- Rear half of a robot vacuum's fan unit. It holds the motor, leads the air out and cuts the noise.
- Datum: the fan's axis; z = 0 at the joint with the front half, z backward, +y down.
- Front half: ABS, outline 86 x 56 with corners of 6, joined permanently. Its vanes reach to z = 5, between radii 23 and 34.
- Motor: 28 across, z = 6 to 34, 85 W, 80,000 rpm. Its impeller is 44 across, with its back at z = 4.5. Two M3 holes in its back at x = ±8, and a plug between them that needs 9 x 16.
- A rubber cradle grips the outside from z = 12 to 24, with an opening of 85.5 x 55.5.
- Robot floor and deck are at y = ±31. Nothing beyond z = 40.
- Air must leave to the back.
- 200,000 a year.

The front half is ABS, so this is too: the two weld into one closed unit. It is injection moulded as a box with walls of 2 and a depth of 36, open at the joint.

The motor screws to the back wall. At 80,000 rpm that alone would let its front end sway, so four ribs bored to 28.04 hold it from z = 7, close behind the impeller.

Two baffles stand beside the motor at x = ±25. Each rises from the lower wall and leaves a gap of 14 at the top. They start at z = 6, just clear of the vanes. Sound has no straight way from the motor to most of the outlets, and the air turns before it leaves. But the baffles alone don't screen the fan itself: in front of them, from z = 0 to 6, the way is open, and the vanes reach to radius 34, past the baffles and over the outlets. From there the fan's noise would go straight out. So a cross wall closes the space between each baffle and its side wall: an ABS plate of 14 x 51 x 1.5, its outer corners rounded to 4, glued in all round with its front at z = 12. Four short ribs behind each plate set its depth. The fan's air and noise must go over the tops of the baffles, and only the upper outlets stay in the fan's sight. Behind the plates, the gaps over the baffles are 14 x 20 each, 560 mm² in all, a little more than the outlets have.

The outlets are ten slots of 10.7 x 5 in the back wall, outside the baffles, 535 mm² in all. An opening of 9.4 x 17 passes the plug. The box draws along z with its baffles and ribs, without side cores. The plates are pieces of their own, since the outlets' chambers lie behind them; they go in from the open front before the halves are welded.

The part in FreeCAD (millimetres):

```python
"""Fan silencer."""

import math
import FreeCAD as App
import Part
from FreeCAD import Vector

DRAFT, FINE_DRAFT = 1.0, 0.6
CLEAR = {1.6: 1.8, 2.2: 2.5, 2.5: 2.8, 2.9: 3.3, 3: 3.3, 3.5: 3.9}
FAN_X = 43
FAN_HALF = 28
FAN_JOINT = 112
FAN_BACK = 148


def rect(x0, x1, y0, y1, z, r=0):
    x0, x1 = sorted((x0, x1))
    y0, y1 = sorted((y0, y1))
    if not r:
        return Part.makePolygon([Vector(x0, y0, z), Vector(x1, y0, z), Vector(x1, y1, z), Vector(x0, y1, z), Vector(x0, y0, z)])
    up = Vector(0, 0, 1)
    return Part.Wire([
        Part.makeLine(Vector(x0 + r, y0, z), Vector(x1 - r, y0, z)),
        Part.makeCircle(r, Vector(x1 - r, y0 + r, z), up, 270, 360),
        Part.makeLine(Vector(x1, y0 + r, z), Vector(x1, y1 - r, z)),
        Part.makeCircle(r, Vector(x1 - r, y1 - r, z), up, 0, 90),
        Part.makeLine(Vector(x1 - r, y1, z), Vector(x0 + r, y1, z)),
        Part.makeCircle(r, Vector(x0 + r, y1 - r, z), up, 90, 180),
        Part.makeLine(Vector(x0, y1 - r, z), Vector(x0, y0 + r, z)),
        Part.makeCircle(r, Vector(x0 + r, y0 + r, z), up, 180, 270),
    ])


def prism(x0, x1, y0, y1, root, tip, r=0, draft=DRAFT):
    """A solid from the level root to the level tip, narrowing toward the tip."""
    x0, x1 = sorted((x0, x1))
    y0, y1 = sorted((y0, y1))
    base = rect(x0, x1, y0, y1, root, r)
    if not draft:
        return Part.Face(base).extrude(Vector(0, 0, tip - root))
    t = abs(tip - root) * math.tan(math.radians(draft))
    end = rect(x0 + t, x1 - t, y0 + t, y1 - t, tip, r - t if r else 0)
    return Part.makeLoft([base, end], True, True)


def straight(x0, x1, y0, y1, root, tip, r=0):
    return prism(x0, x1, y0, y1, root, tip, r, 0)


def hole(x, y, d, root, tip):
    return Part.makeCylinder(d / 2, tip - root, Vector(x, y, root))


def fan_prism(inward, root, tip, draft=DRAFT):
    return prism(-FAN_X + inward, FAN_X - inward, -FAN_HALF + inward, FAN_HALF - inward, root, tip, 6 - inward, draft)


deep = FAN_BACK - FAN_JOINT
body = fan_prism(0, 0, deep).cut(fan_prism(2, 0, deep - 2))

walls = [prism(s * 25, s * 26.8, -12, FAN_HALF - 1.6, deep - 1, 6, draft=FINE_DRAFT) for s in (-1, 1)]  # baffles
walls += [prism(s * x - 0.6, s * x + 0.6, t * 24, t * 26.4, deep - 1, 13.5, draft=FINE_DRAFT) for s in (-1, 1) for t in (-1, 1) for x in (30, 37)]  # seats for the cross walls
plate = fan_prism(1, 12, 13.5, 0)
walls += [plate.common(straight(s * 26.5, s * FAN_X, -FAN_HALF, FAN_HALF, 12, 13.5)) for s in (-1, 1)]  # cross walls: plates of 14 x 51, glued in, and drawn with their glue
for wall in walls:
    body = body.fuse(wall)
body = body.removeSplitter()

for s in (-1, 1):
    for y in range(-17, 18, 7):
        body = body.cut(straight(s * 28.5, s * 39.2, y - 2.5, y + 2.5, deep - 2, deep))
for x in (-8, 8):
    body = body.cut(hole(x, 0, CLEAR[3], deep - 2, deep))

rib = prism(13.4, 21, -0.9, 0.9, deep - 1, 7, draft=FINE_DRAFT)
for k in range(4):
    body = body.fuse(rib.rotated(Vector(0, 0, 0), Vector(0, 0, 1), 45 + 90 * k))  # hold the motor close behind its impeller
body = body.cut(hole(0, 0, 28.04, 0, deep - 2))
body = body.cut(straight(-4.7, 4.7, -8.5, 8.5, deep - 2, deep, 1))  # passes the motor's plug

result = body.removeSplitter()
Part.show(result)
```
